The tilting body of a robot's wrist; it carries the motor and reducer that turn the tool. Datum: where the tilt axis (y) and tool axis (x, forward) cross.

- Tilt drive at y = −44: 110 mm flange, 60 mm spigot 2 mm long, six M5 holes on 49 mm radius, 5 mm pin hole at z = −49.
- Far support: ball bearing 35 × 47 × 7 at y 49–56. A 24 mm way through its middle passes two plugs; their socket has M2 holes at 14.75 mm radius.
- Tool motor: face at x = 42, 50 mm pilot, M4 on a 70 mm circle, body 60 mm across. It reaches back to x = −92. Its power socket faces +y at x = −49 and must be reachable with the motor in place.
- Tool reducer at x = 58: 92 mm flange, 60 mm spigot, M4 on 42 mm radius. It needs grease in and out.

The fork's far arm has its face at y = 47 out to 26 mm from the tilt axis, and at y = 51 beyond. So stay inside y = 46 from 20 to 27 mm from that axis, and inside y = 49 farther out. Swing within 125 mm of the tilt axis. Load: 360 N, 162 mm forward. 600 a year; oil mist.

A hollow box with a journal on one side and a round nose in front is a casting's shape, so I sand cast it in A356 and mill it from four sides.

The box is 88 mm wide, with a cored room 66 mm square for the 60 mm motor. It ends at x = −68 with an open back, through which the motor goes in, and four M3 threads for a cover.

The journal is 35 mm across with a 24 mm bore, which leaves 5.5 mm of wall and lets the plugs through. Its seat is 7.5 mm long for the 7 mm bearing, so the bearing can float. A channel, 36 mm wide, runs from the bore back along the motor to a 29 × 44 mm window over the power socket.

The nose has the reducer's 60 mm pilot and the motor's 50 mm pilot, cut in one set-up so that the two line up. M10 × 1 ports above and below let grease in and out.

The model, in CadQuery:

```python
"""Wrist housing."""

from math import cos, radians, sin, tan
import cadquery as cq

STOCK = 3  # on the machined faces of castings
LEAD = 0.5  # lead-in chamfer
SLIP = 0.02
FLOAT = 0.5  # end play of a bearing that doesn't locate
PITCH = {2: 0.4, 3: 0.5, 4: 0.7, 5: 0.8}
MARK = 3, 1  # diameter and depth of the two dots that face each other across a joint at its zero
DRILL_POINT = 118
GREASE_THREAD = 10
GREASE_PITCH = 1
NIPPLE_THREAD = 8
GREASE_HOLE = 6

BEARING_BORE, BEARING_WIDTH, BEARING_RACE = 35, 7, 39  # 61807; the race is where the inner ring ends
MOTOR_PILOT, MOTOR_BOLT_CIRCLE, MOTOR_BOLT = 50, 70, 4

WAVE_FLANGE = 110
WAVE_PILOT = 60
WAVE_SPIGOT = 2
WAVE_OUT = 5, 49, 6
DOWEL, DOWEL_SHORT = 5, 12
WRIST_HALF, WRIST_HEIGHTS, WRIST_FROM, WRIST_TO, WRIST_EDGE = 44, (42, 50), -68, 58, 9
J6_MOTOR_X, WRIST_ROOM, WRIST_CHANNEL = 42, 66, (39, 36)
TAIL_SCREW, TAIL_SCREWS = 3, ((-22, 38), (22, 38))
TRUNNION_END, TRUNNION_BORE = 56, 24  # J6's plugs pass it
HUB_SCREW = 2
HUB_SCREW_R = 14.75
PLUG_WINDOW, PLUG_WINDOW_X, PLUG_LID, PLUG_LID_SCREW = (29, 44), -48, (39, 64), 3  # over J6's power plug
J6_PORT, J6_PORT_BOSS = (49, -14, 50), 17  # the nipple on top; the outlet lies opposite
HEAD_D = 97
J6_SCREWS = (4, 42, 6, 40)


def polar(radius, angle):
    return radius * cos(radians(angle)), radius * sin(radians(angle))


def ring(number, radius, start=0.0):
    return [polar(radius, start + k * 360 / number) for k in range(number)]


def above_and_below(spots):
    return [(x, side * y) for x, y in spots for side in (1, -1)]


def centred(width, height, radius):
    return cq.Sketch().rect(width, height).vertices().fillet(radius)


def near(y):
    """Seen from -y: x, z."""
    return cq.Plane((0, y, 0), (1, 0, 0), (0, -1, 0))


def far(y, x=0):
    """Seen from +y: x, -z."""
    return cq.Plane((x, y, 0), (1, 0, 0), (0, 1, 0))


def front(x, y=0):
    """Seen from +x: y, z."""
    return cq.Plane((x, y, 0), (0, 1, 0), (1, 0, 0))


def rear(x):
    """Seen from -x: -y, z."""
    return cq.Plane((x, 0, 0), (0, -1, 0), (-1, 0, 0))


def turn(profile, plane, spots=((0, 0),)):
    """Revolves a profile (radius, z) about the plane's normal, at each of the spots."""
    piece = cq.Workplane("XZ").polyline(profile).close().revolve(360, (0, 0), (0, 1)).val()
    return cq.Workplane(plane).pushPoints(list(spots)).eachpoint(lambda at: piece.moved(at), True)


def drilled(plane, spots, *steps):
    """Holes in steps (diameter, depth) from a plane whose normal points out of the metal."""
    profile, top = [(0, 0)], 0
    for d, depth in steps:
        profile += [(d / 2, -top), (d / 2, -depth)]
        top = depth
    return turn([*profile, (0, -top - d / 2 / tan(radians(DRILL_POINT / 2)))], plane, spots)


def tapped(plane, spots, d, depth, pitch=0):
    pitch = pitch or PITCH[d]
    return drilled(plane, spots, (d, depth), (round((d - pitch) * 20) / 20, depth + 2.5 * pitch))


def bore(plane, d, depth):
    """A round seat with a lead-in chamfer."""
    r = d / 2
    return turn([(0, 0), (r + LEAD, 0), (r, -LEAD), (r, -depth), (0, -depth)], plane)


WAVE_OUT_SPOTS = ring(WAVE_OUT[2], WAVE_OUT[1])
J6_SPOTS = ring(J6_SCREWS[2], J6_SCREWS[1], 30)
TAIL_SPOTS = above_and_below(TAIL_SCREWS)
WINDOW_FACE = far(WRIST_HALF, PLUG_WINDOW_X)
PLUG_LID_SPOTS = above_and_below([(side * (PLUG_WINDOW[0] / 2 - 2), PLUG_LID[1] / 2 - 5) for side in (-1, 1)])
HUB_FACE = far(TRUNNION_END)
HUB_SPOTS = ring(2, HUB_SCREW_R, 90)
J6_PORTS = [cq.Plane((J6_PORT[0], side * J6_PORT[1], side * J6_PORT[2]), (1, 0, 0), (0, 0, side)) for side in (1, -1)]

(low, high), (channel_y, channel_w), shoulder = WRIST_HEIGHTS, WRIST_CHANNEL, BEARING_RACE / 2
nose, side, back = front(WRIST_TO), near(-WRIST_HALF), rear(WRIST_FROM)
journal = BEARING_WIDTH + FLOAT
shoulder_end = TRUNNION_END - journal

# the tapering body, its rear end milled flat
housing = (
    cq.Workplane("YZ")
    .placeSketch(*[
        centred(2 * WRIST_HALF, 2 * half, WRIST_EDGE).moved(cq.Location((0, 0, x)))
        for x, half in ((WRIST_FROM - STOCK, low), (36, high), (WRIST_TO - 3, high - 11))
    ])
    .loft(ruled=True)
    .cut(cq.Workplane(back).rect(2 * WRIST_HALF + 12, 2 * low + 12).extrude(STOCK))
)

# the round head, the flange of the wave gear, and the trunnion with its bearing's journal
head = turn([(0, 36), (HEAD_D / 2 - 6, 36), (HEAD_D / 2 - 0.5, 50), (HEAD_D / 2 - 0.5, WRIST_TO), (0, WRIST_TO)], front(0))
flange = (
    turn([(0, -18), (WAVE_FLANGE / 2 - 3, -18), (WAVE_FLANGE / 2, -8), (WAVE_FLANGE / 2, 0), (0, 0)], side)
    .edges(">Y").fillet(4)
)
hub_end = shoulder_end - WRIST_HALF
hub = (
    turn([(0, -2), (shoulder + 4, -2), (shoulder, 2), (shoulder, hub_end), (0, hub_end)], far(WRIST_HALF))
    .edges("%CIRCLE").edges(">>Y[1]").fillet(2)
)
trunnion = (
    cq.Workplane(far(shoulder_end))
    .circle((BEARING_BORE - SLIP) / 2).extrude(journal)
    .faces(">Y").edges().chamfer(LEAD)
)
housing = housing.union(head).union(flange).union(hub).union(trunnion)
for port in J6_PORTS:
    housing = housing.union(cq.Workplane(port).circle(J6_PORT_BOSS / 2).extrude(-14))

# the cored rooms: the motor's, the channel for its leads, and the window over its plug
housing = (
    housing
    .cut(cq.Workplane(front(J6_MOTOR_X - STOCK)).placeSketch(centred(WRIST_ROOM, WRIST_ROOM, 10)).extrude(-130))
    .cut(cq.Workplane(front(TRUNNION_BORE / 2 + 4, (20 + channel_y) / 2))
         .placeSketch(centred(channel_y - 20, channel_w, 4)).extrude(-110))
    .cut(cq.Workplane(WINDOW_FACE).placeSketch(centred(*PLUG_WINDOW, 6)).extrude(-12))
)

# front
housing = (
    housing
    .cut(bore(nose, WAVE_PILOT, WAVE_SPIGOT + 0.5))
    .cut(cq.Workplane(nose).circle(MOTOR_PILOT / 2).extrude(-(WRIST_TO - J6_MOTOR_X + STOCK + 1)))
    .cut(tapped(nose, J6_SPOTS, J6_SCREWS[0], 10))
    .cut(tapped(nose, ring(4, MOTOR_BOLT_CIRCLE / 2, 45), MOTOR_BOLT, WRIST_TO - J6_MOTOR_X + STOCK + 2))
)

# rear
housing = (
    housing
    .cut(cq.Workplane(rear(J6_MOTOR_X)).placeSketch(centred(WRIST_ROOM - 1, WRIST_ROOM - 1, 10)).extrude(STOCK + 0.5))
    .cut(tapped(back, TAIL_SPOTS, TAIL_SCREW, 7))
)

# near
housing = (
    housing
    .cut(cq.Workplane(side).circle(WAVE_FLANGE / 2 + 7).extrude(6))
    .cut(bore(side, WAVE_PILOT, WAVE_SPIGOT + 0.5))
    .cut(tapped(side, WAVE_OUT_SPOTS, WAVE_OUT[0], 10))
    .cut(drilled(side, [(0, -WAVE_OUT[1])], (DOWEL, DOWEL_SHORT / 2), (DOWEL - 0.2, DOWEL_SHORT / 2 + 1.5)))
)

# far
housing = (
    housing
    .cut(bore(HUB_FACE, TRUNNION_BORE, TRUNNION_END - channel_y + 1))
    .cut(tapped(HUB_FACE, HUB_SPOTS, HUB_SCREW, 5))
    .cut(tapped(WINDOW_FACE, PLUG_LID_SPOTS, PLUG_LID_SCREW, 7))
)

# jig: the grease ports, and the zero mark under the rim
for port in J6_PORTS:
    housing = (
        housing
        .cut(tapped(port, [(0, 0)], GREASE_THREAD, NIPPLE_THREAD + 2, GREASE_PITCH))
        .cut(drilled(cq.Plane(port.toWorldCoords((0, 0, -12)), port.xDir, port.zDir), [(0, 0)], (GREASE_HOLE, 22)))
    )
mark = cq.Plane((0, WRIST_HALF - 12, -(high - 3) - 1), (1, 0, 0), (0, 0, -1))
housing = housing.cut(drilled(mark, [(0, 0)], (MARK[0], MARK[1] + 1)))

result = housing
```
